- Half of a robot's fore-and-aft hip gearbox, and the link that swings sideways.
- Datum, mm: output axis; z = 0 at the motor's face.
- Motor at (13.1,40): 24 foot, four M3 on an 18 circle.
- Bearings: 25x32x4 at (0,0) from 6.5; 4x8x2 at (57.1,40) from 1.3.
- Encoder: M3 at (−1.9,29.9), (−1.9,50.1), z = 9.
- Cover: faces z 12.5; M2.5 at (72,56.1), (72,24), (30,56.1), (−15.5,56.1), (−15.5,19), (39,10), (−15.5,−15.5), (13.1,−15.1), the last two with their threads in the cover; dowels 2.5 at (22,−4.9), (22,54.6).
- Sideways axis: along x at y 40, z 10. Driving pulley's face at x = −21.5: two pockets 4.8x16.8x4.5, long in z, at y 34 and 46; M3 at z 2.25 and 17.75. Trunk bearing 20x27x4 from x = 76.5.
- Knee leads (three 1.2, one 2.2) descend the output axis inside the pulley's hollow, 14.7 wide at z 11, twist 160° each way, and leave through the driving pulley. This module's own motor and encoder leads, of the same sizes, leave beside them. All are threaded with their plugs on, 11.9x5.2 and 8x3.2.
- 2.5 N m on either axis.
- 40 yearly.

Two axes pass through this piece, square to each other and 40 mm apart, and both need true seats. It is printed in PA12 powder with stock; lugs, bearing seats, motor pilot, keys and trunnion are then milled.

A 24 mm stub, 7 mm thick, meets the driving pulley. Its two keys are pressed into the pockets, so the torque doesn't depend on screw friction. Flats on the stub leave 1.85 mm of wall outside the brass inserts. The tray's walls are 1.5 mm, but the one behind the stub is 3 mm, since it takes the full 2.5 N m past the screw notches.

Opposite, a 19.98 mm trunnion enters the trunk's bearing, with a 21.6 mm shoulder that touches only the inner ring.

A round-lipped eye holds the knee's leads on the output axis, where they only twist. From there a tunnel takes them through the wall of the bearing seat to a fin for a cable tie, and out through the stub.

CAD program (CadQuery, mm):

```python
"""Hip FE base. FE is the fore-and-aft axis; AA is the sideways one, and the AA module holds the driving pulley."""

import math
import cadquery as cq

AA_BACK = 44.5  # motor face of the AA module, behind the FE axis
FIRST_SPAN = 44
SECOND_SPAN = 69.75
FOLD = 35  # between the stages in the hips: the second one is swung through 145
OUTPUT_BEARING = (25, 32, 4)
OUTPUT_LOW = 6.5
SMALL_BEARING = (4, 8, 2)
CENTRE_LOW = 1.3
SEAT_TIGHT = 0.04  # interference of rings, dowels and keys in and on plastic
FACE_Z = 23
FACE_SCREWS = 15.5  # two M3 on washers, at 0.25 N m in the hips and 0.17 N m at the knee: under 15 MPa on the plastic
KEY_AT = 6
KEY_W = 4.8
KEY_L = 16.8
KEY_H = 4
KEY_EDGE, KEY_TIP = 1, 0.5  # radius at their root, for which the pocket's mouth is chamfered; chamfer at their tip
WAY_W = 6.2
WAY_R = 1.2
LINK_WAY_L, WAY_FLARE = 13.6, 0.8  # length of the stub's wire way, which the motor plugs pass before the other leads; radius at its inner mouth
MOTOR_PCD = 18
MOTOR_PAD = 2
MOTOR_BASE_D = 24
MOTOR_BORE_D = 10
PILOT_D, PILOT_OUTSIDE, PILOT_H = MOTOR_BASE_D + 0.02, 27.5, 1.5  # a milled ring centres the motor under its tip bearing, and holds the first belt's pull within 5 N
LEAD_SLOT_AT = 16.8
LEAD_SLOT = (5.8, 12.4)
HEAD_Z = 9
HEAD_SCREWS = (15, 10.1)
THICK, WALL = 20, 1.5
PUSH_HOLE_D = 2.5  # to push a bearing out
LEAD_IN = 0.3
DEEP_POCKET_R = 2.5
POCKET_FLARE = 0.7
LUG_R = 4.1
LUG_PLAY = 0.25
LUG_Z, BOTTOM_SEAT = 12.5, 6.5  # where the halves meet at a screw; seat of the long screws
SEAM_PLAY = 0.2  # the halves bear only on their milled lugs
DOWEL_D = 2.5
DOWEL_Z = 4
DOWEL_BOSS_Z = 9
CLEAR_25 = 2.8
CLOSE_3 = 3.2
INSERT_25, INSERT_3 = (2.5, 3.5, 4), (3, 4, 4)
STUB_INSERT = (3, 4, 6)
INSERT_PAST, TIP_PAST = 0.2, 0.9  # room beyond an insert: full width, and for the screw's tip
INSERT_WALL = 1.8
SCREW_INSET, HEAD_POST_D = INSERT_25[1] / 2 + INSERT_WALL, INSERT_3[1] + 2 * INSERT_WALL
OUTPUT_WAY_D = OUTPUT_BEARING[1] - SEAT_TIGHT + 2 * LEAD_IN  # room for the output bearings on their way into the seats
HIP_EDGE_R, HIP_CORNER_R, HIP_HEEL_R, HIP_THROAT_R = 1.5, 3, 10, 20
HIP_SEAM = THICK - HIP_EDGE_R
HIP_MARGIN = 19
HIP_ARM = 19.6
HIP_HEEL = 15
HIP_ALONG = SECOND_SPAN * math.cos(math.radians(FOLD))
HIP_DROP = SECOND_SPAN * math.sin(math.radians(FOLD))  # also the FE axis below the AA axis
HIP_END, HIP_BACK, HIP_THROAT = 75.5, HIP_DROP + HIP_ARM, HIP_DROP - HIP_ARM
HIP_BACK_SCREW, HIP_SIDE_SCREW, HIP_SLANT_SCREW, HIP_HEEL_WAY = 30, 19, 39, -70
HIP_DOWEL_INSET, HIP_DOWEL_X = 5, 22  # one at the back and one at the slanting edge
TUNNEL_W, TUNNEL_TOP, TUNNEL_WAY = 15, 7.2, 104  # the knee's leads and their plugs pass the wall of the FE bearing's seat, and at which angle
RIB_FROM = 13
STUB_D, STUB_FLATS = 24, 23.2  # the flats leave 1.85 of wall outside the inserts
STUB_FACE, STUB_L = AA_BACK - FACE_Z, 7
STUB_WALL = 3  # the wall that takes the AA torque from the stub past the screws' notches is thicker on the inside
TRUNNION_D, TRUNNION_BORE, TRUNNION_L = 19.98, 14.5, 5  # 20 g6, for a bearing 6704 (20 x 27 x 4) in the trunk
TRUNNION_SHOULDER_D, TRUNNION_SHOULDER_L = 21.6, 1  # meets its inner ring only
PHASE_D = 1.2
SIGNAL_D = 2.2
ROW, SIGNAL_OFF = [(-1.25, 1.8), (0, 1.4), (1.25, 1.8)], 1.15  # a module's leads in a bundle: the phases in a row, the encoder cable beside them; two such sets nest to 5.6 across
EYE_D, EYE_T, EYE_Z, EYE_POST_ARC, EYE_SLOT, EYE_SKEW = 5.6, 2.4, 11, 100, 2, 30  # a fixed eye keeps the knee's leads on the FE axis; the leads are pushed in through a skew slot
LEADS_WAY = 116
FIN_Y = 25.3
FIN_Z = 6.3
FIN_T = 2
OWN_TIE_X, OWN_SET_Y = -10, HIP_DROP + 2  # the FE module's own leads are tied beside the knee's
TIE_W = 2.5
TIE_T = 1
TIE_PLAY = 0.3
LEAD_TIE = (6.3, 5.7)
SADDLE_L = 6.4
SADDLE_T = 2.7
UP = (True, True, False)
OUTPUT = [(0, 0)]


def polar(r, angle, about=(0, 0)):
    return about[0] + r * math.cos(math.radians(angle)), about[1] + r * math.sin(math.radians(angle))


# Where the drive lies in the shell
CENTRE = (HIP_ALONG, HIP_DROP)
MOTOR = (HIP_ALONG - FIRST_SPAN, HIP_DROP)
MOTOR_SCREW_HOLES = [polar(MOTOR_PCD / 2, 45 + 90 * k, MOTOR) for k in range(4)]
HEAD_POSTS = [(MOTOR[0] - HEAD_SCREWS[0], MOTOR[1] + side * HEAD_SCREWS[1]) for side in (1, -1)]

SLANT_BLEND = math.tan(math.radians(45 / 2))  # how far a blend into the slanting edge runs, in radii
HEEL_CENTRE = (HIP_HEEL - HIP_HEEL_R * SLANT_BLEND, HIP_HEEL_R - HIP_MARGIN)


def hip_screws():
    """Shell screws put in from the cover, and from the base: the place of each, the way that its pocket opens, and whether it is in a corner."""
    near, far, back = SCREW_INSET - HIP_MARGIN, HIP_END - SCREW_INSET, HIP_BACK - SCREW_INSET
    slant = HIP_SLANT_SCREW - HIP_HEEL - HIP_MARGIN + SCREW_INSET * math.sqrt(2)
    top = [(far, back, 45, True), (far, HIP_THROAT + SCREW_INSET, -45, True), (HIP_BACK_SCREW, back, 90, False),
           (near, back, 135, True), (near, HIP_SIDE_SCREW, 180, False), (HIP_SLANT_SCREW, slant, -45, False)]
    bottom = [(near, near, -135, True), (*polar(HIP_HEEL_R - SCREW_INSET, HIP_HEEL_WAY, HEEL_CENTRE), HIP_HEEL_WAY, False)]
    return top, bottom


def hip_dowels():
    slant = HIP_DOWEL_X - HIP_HEEL - HIP_MARGIN + HIP_DOWEL_INSET * math.sqrt(2)
    return [(HIP_DOWEL_X, y) for y in (slant, HIP_BACK - HIP_DOWEL_INSET)]


FACE_HOLES = [(0, side * FACE_SCREWS / 2) for side in (1, -1)]
STUB = cq.Plane(origin=(-STUB_FACE, HIP_DROP, THICK / 2), xDir=(0, 1, 0), normal=(1, 0, 0))  # the FE base's face on the AA pulley
TRUNNION = cq.Plane(origin=(HIP_END, HIP_DROP, THICK / 2), xDir=(0, 1, 0), normal=(1, 0, 0))
RUN_X = polar(HIP_MARGIN, LEADS_WAY)[0]


def plan(screws):
    return [s[:2] for s in screws]


def peg(places, d, z0, z1, on="XY"):
    return cq.Workplane(on).workplane(offset=z0).pushPoints(places).circle(d / 2).extrude(z1 - z0)


def turned(profile, place=(0, 0)):
    """The solid of revolution of (diameter, z) points."""
    return (
        cq.Workplane("XZ")
        .polyline([(d / 2, z) for d, z in profile])
        .close()
        .revolve(360, (0, 0, 0), (0, 1, 0))
        .translate((*place, 0))
    )


def bearing_seat(place, bearing, mouth, floor):
    """A seat with a lead-in, a shoulder for the outer ring and a relief over the inner one."""
    inside, d = bearing[0], bearing[1] - SEAT_TIGHT
    relief_d = d - (d - inside) * 0.35
    return turned([(0, mouth), (d + 2 * LEAD_IN, mouth), (d, mouth - LEAD_IN), (d, floor), (relief_d, floor),
                   (relief_d, floor - LEAD_IN), (0, floor - LEAD_IN)], place)


def insert_holes(places, size, mouth, way, on="XY", past=TIP_PAST):
    d, hole, length = size
    return peg(places, hole, mouth, mouth + way * (length + INSERT_PAST), on).union(
        peg(places, d + 0.2, mouth, mouth + way * (length + past), on))


def oblong(length, width, r, z0, z1, on="XY"):
    bar = cq.Sketch().rect(length, width).vertices().fillet(r)
    return cq.Workplane(on).workplane(offset=z0).placeSketch(bar).extrude(z1 - z0)


def notch(screw, r):
    """The plan of a screw's pocket or lug, open toward the outside."""
    x, y, way, corner = screw
    reach = 14
    if corner:
        sketch = cq.Sketch().rect(reach, reach).vertices().fillet(r)
    else:
        sketch = cq.Sketch().slot(reach - 2 * r, 2 * r)
    return sketch.moved(
        cq.Location((x, y, 0), (0, 0, 1), way - 45 * corner)
        * cq.Location((reach / 2 - r, (reach / 2 - r) * corner, 0))
    )


def notch_block(screw, r, z0, z1):
    return cq.Workplane("XY", origin=(0, 0, z0)).placeSketch(notch(screw, r)).extrude(z1 - z0)


def hip_outline():
    corners = [(-HIP_MARGIN, -HIP_MARGIN, HIP_CORNER_R), (HIP_HEEL, -HIP_MARGIN, HIP_HEEL_R), (HIP_HEEL + HIP_MARGIN + HIP_THROAT, HIP_THROAT, HIP_THROAT_R),
               (HIP_END, HIP_THROAT, HIP_CORNER_R), (HIP_END, HIP_BACK, HIP_CORNER_R), (-HIP_MARGIN, HIP_BACK, HIP_CORNER_R)]
    outline = cq.Wire.makePolygon([cq.Vector(x, y, 0) for x, y, _ in corners], close=True)
    for x, y, r in corners:
        corner = min(outline.Vertices(), key=lambda v: math.hypot(v.X - x, v.Y - y))
        outline = outline.fillet2D(r, [corner])
    return outline


def hip_tray():
    top, bottom = hip_screws()
    outline = hip_outline()
    tray = (
        cq.Workplane("XY")
        .newObject([outline])
        .toPending()
        .extrude(HIP_SEAM - SEAM_PLAY)
        .faces("<Z")
        .edges()
        .fillet(HIP_EDGE_R)
    )

    cavity = (
        cq.Workplane("XY")
        .newObject(outline.offset2D(-WALL))
        .toPending()
        .extrude(THICK)
        .translate((0, 0, WALL))
    )
    for screws, r in ((bottom, LUG_R), (top, SCREW_INSET)):
        for s in screws:
            cavity = cavity.cut(notch_block(s, r, WALL, WALL + THICK))
    cavity = cavity.cut(cq.Workplane("XY").box(STUB_WALL, HIP_BACK, THICK, centered=False).translate((-HIP_MARGIN, 0, WALL)))
    tray = tray.cut(cavity)

    seat_top = OUTPUT_LOW + OUTPUT_BEARING[2]
    inner = HIP_MARGIN - WALL  # a block ties the seat to the corner and the heel
    tray = (
        tray.union(peg(OUTPUT, OUTPUT_BEARING[1] + 4, WALL, seat_top))
        .union(oblong(inner + RIB_FROM, inner, 1, WALL, seat_top).translate(((RIB_FROM - inner) / 2, -inner / 2, 0)))
        .cut(peg(OUTPUT, OUTPUT_BEARING[1] - 3, WALL, OUTPUT_LOW))
        .cut(peg(OUTPUT, OUTPUT_WAY_D, seat_top, THICK))
    )
    return base_screw_holes(base_drive_seats(tray, hip_dowels()), top, bottom)


def base_drive_seats(tray, dowels):
    """What carries the motor, the encoder head, the lower bearings and the dowels."""
    centre_top = CENTRE_LOW + SMALL_BEARING[2]
    tray = (
        tray.union(peg([MOTOR], MOTOR_PCD + 8, WALL, MOTOR_PAD))
        .union(turned([(PILOT_D, WALL / 2), (PILOT_D, LEAD_IN - PILOT_H), (PILOT_D + 2 * LEAD_IN, -PILOT_H),
                       (PILOT_OUTSIDE, -PILOT_H), (PILOT_OUTSIDE, WALL / 2)], MOTOR))
        .union(peg(HEAD_POSTS, HEAD_POST_D, WALL, HEAD_Z))
        .union(peg([CENTRE], SMALL_BEARING[1] + 4, WALL, centre_top))
        .union(peg(dowels, 3 * DOWEL_D, WALL, DOWEL_BOSS_Z))
    )
    d = DOWEL_D - SEAT_TIGHT
    for place in dowels:
        tray = tray.cut(turned([(0, DOWEL_BOSS_Z), (d + 2 * LEAD_IN, DOWEL_BOSS_Z), (d, DOWEL_BOSS_Z - LEAD_IN),
                                (d, DOWEL_Z), (0, DOWEL_Z)], place))
    return (
        tray.cut(peg([MOTOR], MOTOR_BORE_D, 0, MOTOR_PAD))
        .cut(peg(MOTOR_SCREW_HOLES, CLOSE_3, 0, MOTOR_PAD))
        .cut(insert_holes(HEAD_POSTS, INSERT_3, HEAD_Z, -1, past=2))
        .cut(oblong(*LEAD_SLOT, 0.8, 0, MOTOR_PAD).translate((MOTOR[0] - LEAD_SLOT_AT, MOTOR[1], 0)))
        .cut(bearing_seat(CENTRE, SMALL_BEARING, centre_top, CENTRE_LOW))
        .cut(peg([CENTRE], PUSH_HOLE_D, 0, CENTRE_LOW))
        .cut(bearing_seat((0, 0), OUTPUT_BEARING, OUTPUT_LOW + OUTPUT_BEARING[2], OUTPUT_LOW))
    )


def base_screw_holes(tray, top, bottom):
    for s in top + bottom:
        tray = tray.cut(notch_block(s, LUG_R + LUG_PLAY, LUG_Z, LUG_Z + THICK))
    tray = tray.cut(insert_holes(plan(top), INSERT_25, LUG_Z, -1))
    for s in bottom:  # pockets for the screws' heads, with a broken rim
        rim = (
            cq.Workplane("XY")
            .placeSketch(
                notch(s, DEEP_POCKET_R + POCKET_FLARE),
                notch(s, DEEP_POCKET_R).moved(cq.Location((0, 0, POCKET_FLARE))),
            )
            .loft(ruled=True)
        )
        tray = tray.cut(notch_block(s, DEEP_POCKET_R, 0, BOTTOM_SEAT)).cut(rim)
    return tray.cut(peg(plan(bottom), CLEAR_25, 0, LUG_Z))


def output_key():
    """One of the two keys that enter an output pulley."""
    more = 2 * KEY_EDGE + 0.1
    root = cq.Workplane("XY").slot2D(KEY_L + more, KEY_W + more, 90).extrude(1)  # its root lies in the link
    x, y = (KEY_W + KEY_EDGE) / 2, (KEY_L + KEY_EDGE) / 2
    return (
        root.union(cq.Workplane("XY").slot2D(KEY_L + SEAT_TIGHT, KEY_W + SEAT_TIGHT, 90).extrude(-KEY_H))
        .edges(cq.selectors.BoxSelector((-x, -y, -0.1), (x, y, 0.1), boundingbox=True))
        .fillet(KEY_EDGE)
        .faces("<Z")
        .edges()
        .chamfer(KEY_TIP)
    )


def lead_eye():
    """A round-lipped eye on a curved post, which stands away from the tunnel."""
    r = (EYE_D + EYE_T) / 2
    post = (
        cq.Workplane("XZ")
        .center(r, (WALL + EYE_Z) / 2)
        .rect(EYE_T - LEAD_IN, EYE_Z - WALL)
        .revolve(EYE_POST_ARC, (-r, 0, 0), (-r, 1, 0))
    )
    lip = cq.Workplane(obj=cq.Solid.makeTorus(r, EYE_T / 2)).rotate((0, 0, 0), (0, 0, 1), -90).translate((0, 0, EYE_Z))
    slot = (
        cq.Workplane("XY")
        .box(2 * EYE_T, EYE_SLOT, 2 * EYE_T)
        .rotate((0, 0, 0), (1, 0, 0), EYE_SKEW)
        .translate((r, 0, EYE_Z))
        .rotate((0, 0, 0), (0, 0, 1), EYE_POST_ARC / 2 + 100)
    )
    return post.union(lip).cut(slot).rotate((0, 0, 0), (0, 0, 1), LEADS_WAY + 180 - EYE_POST_ARC / 2)


def block(length, width, height, place):
    return cq.Workplane("XY").box(length, width, height, centered=UP).translate(place)


# wire tunnel
tunnel = block(7, TUNNEL_W, TUNNEL_TOP - WALL, (HIP_MARGIN - 4, 0, WALL)).rotate((0, 0, 0), (0, 0, 1), TUNNEL_WAY)
base = hip_tray().cut(tunnel).union(lead_eye())

# a block from the floor up to what is tied down, with a channel for the tie
under = THICK / 2 - ROW[0][1] - PHASE_D / 2 - SADDLE_T
base = base.union(block(SADDLE_L, LEAD_TIE[1], under + SADDLE_T - WALL, (OWN_TIE_X, OWN_SET_Y, WALL)))
base = base.cut(block(TIE_W + 2 * TIE_PLAY, LEAD_TIE[1], TIE_T + TIE_PLAY, (OWN_TIE_X, OWN_SET_Y, under - TIE_T - TIE_PLAY)))

# fin for the tie on the knee's leads
fin_x, fin_top = RUN_X - SIGNAL_OFF - SIGNAL_D / 2 - FIN_T / 2, FIN_Z + LEAD_TIE[1] / 2
base = base.union(block(FIN_T, SADDLE_L, fin_top - WALL, (fin_x, FIN_Y, WALL)))
base = base.cut(block(FIN_T, TIE_W + 2 * TIE_PLAY, TIE_T + TIE_PLAY, (fin_x, FIN_Y, fin_top - LEAD_TIE[1] - TIE_T - TIE_PLAY)))

# stub on the AA output
stub = peg(OUTPUT, STUB_D, 0, STUB_L, STUB).intersect(cq.Workplane(STUB).rect(STUB_D, STUB_FLATS).extrude(STUB_L))
base = base.union(stub)
for side in (1, -1):
    base = base.union(cq.Workplane(obj=output_key().val().moved(STUB.location * cq.Location((side * KEY_AT, 0, 0)))))
base = base.cut(oblong(LINK_WAY_L, WAY_W, WAY_R, -KEY_H, STUB_L, STUB))
inside_x, mouth_y, mouth_z = STUB_L - STUB_FACE, LINK_WAY_L / 2 + 0.5, WAY_W / 2 + 0.5
base = base.edges(
    cq.selectors.BoxSelector(
        (inside_x - 0.1, HIP_DROP - mouth_y, THICK / 2 - mouth_z),
        (inside_x + 0.1, HIP_DROP + mouth_y, THICK / 2 + mouth_z),
        boundingbox=True,
    )
).fillet(WAY_FLARE)
base = base.cut(insert_holes(FACE_HOLES, STUB_INSERT, 0, 1, STUB, past=STUB_L - STUB_INSERT[2]))

base = (
    base.union(peg(OUTPUT, TRUNNION_SHOULDER_D, -WALL, TRUNNION_SHOULDER_L, TRUNNION))
    .union(peg(OUTPUT, TRUNNION_D, TRUNNION_SHOULDER_L, TRUNNION_L, TRUNNION))
    .faces(">X")
    .edges()
    .chamfer(LEAD_IN)
    .cut(peg(OUTPUT, TRUNNION_BORE, TRUNNION_SHOULDER_L, TRUNNION_L, TRUNNION))
)
# above the seam the shoulder stands clear of the cover's edge
base = base.cut(block(2 * WALL, TRUNNION_SHOULDER_D, TRUNNION_SHOULDER_D, (HIP_END + LUG_PLAY - WALL, HIP_DROP, HIP_SEAM - SEAM_PLAY)))

result = base
```
